Sensors and light cable fittings are fixed anywhere along the T-slots of an aluminium profile. What is needed is the threaded piece inside the slot.

- Slot mouth 6 mm wide, inside 10 mm wide; lips 1.5 mm thick, their edges rounded to 0.4 mm, at least 3.5 mm of depth behind them.
- The slot is open at its end during assembly.
- Fittings have two M3 screws, 19 mm apart along the slot. With the usual screw, 3 mm of thread reaches past the lips.
- It must not turn when a screw is tightened, and must slide freely when loose.
- Loads are a few newtons, with vibration from a moving axis.
- Indoors, dry.
- Eight per machine, so 4,000 a year.

Both screws of a fitting go into one strip, so the thread spacing is fixed before assembly and nobody has to line up two loose nuts through a 6 mm mouth. The strip is 26 mm long with M3 threads 19 mm apart.

It is 3 mm thick: that uses all the thread that reaches past the lips, six turns at 0.5 mm pitch, and leaves 0.5 mm in the shallowest slot. At 9.4 mm wide it slides with 0.6 mm of play, cannot turn, and, when centred, bears on 1.3 mm of each lip: 1.7 mm of overlap less the 0.4 mm rounding. Corners of 1 mm radius help it into the slot.

Steel holds such short threads better than aluminium would. The outline is flat, so the laser cuts it from 3 mm DC01 sheet, with the holes drilled and tapped in a jig. At 4,000 simple pieces a year that needs no stamping tool. Zinc plating is enough for a dry room.

The part in CadQuery (millimetres):

```python
"""Slot nut."""

import cadquery as cq

STRIP_L, STRIP_W, STRIP_T, STRIP_R, STRIP_PITCH = 26, 9.4, 3, 1, 19
SCREW = 3

result = (
    cq.Workplane("XY")
    .box(STRIP_L, STRIP_W, STRIP_T, centered=(True, True, False))
    .edges("|Z")
    .fillet(STRIP_R)
    .faces(">Z")
    .workplane()
    .rarray(STRIP_PITCH, 1, 2, 1)
    .hole(SCREW)
)
```
